A motor's cast terminal box stands on a machined seat of 180 × 198 mm on the frame, and this seal keeps jets of water and dust out of the joint. Centred on the seat are a cable opening with its own lead seal, 144 × 158 mm with 38 mm corner radii, which must stay free, and four round iron lands of 20 mm on a 152 mm square, which bear on the seat and hold the faces 2 mm apart. The seal is fitted to the box before the box is lowered, may stay in place for twenty years outdoors, and is needed 4,000 times a year.

The lands fix the gap at 2 mm, so the thickness decides the squeeze. Sponge of 3 mm is pressed by a third, enough to follow painted and machined iron while the bolts' force still goes through the lands. The foam is closed-cell EPDM, which does not soak up water and stands weather. An adhesive face holds it under the box during fitting.

The outline uses the whole seat, and the window follows the lead seal. That leaves a band 18 mm wide along two sides and 20 mm along the others.

Holes of 20.5 mm clear the lands by 0.25 mm all round, so no foam is caught between iron and iron. The narrowest web, between a hole and the outer edge, is 3.75 mm, which a steel-rule die cuts cleanly.

The part in build123d (millimetres):

```python
"""Seat gasket."""

from build123d import *

SEAT_LENGTH = 180
SEAT_WIDTH = 198
REBATE = (144, 158, 38)
GASKET_T = 3
SEAT_LAND = 20
BOX_BOLTS = 152


def corners(length, width, z=0):
    return [Pos(x * length / 2, y * width / 2, z) for x, y in ((1, 1), (-1, 1), (-1, -1), (1, -1))]


SEAT_GASKET = (SEAT_LENGTH, SEAT_WIDTH, 6), REBATE, corners(BOX_BOLTS, BOX_BOLTS), SEAT_LAND + 0.5


def make_gasket(outside, window, lands, hole):
    with BuildPart() as gasket:
        with BuildSketch():
            RectangleRounded(*outside)
            RectangleRounded(*window, mode=Mode.SUBTRACT)
            with Locations(*lands):
                Circle(hole / 2, mode=Mode.SUBTRACT)
        extrude(amount=GASKET_T)
    return gasket.part


result = make_gasket(*SEAT_GASKET)
```
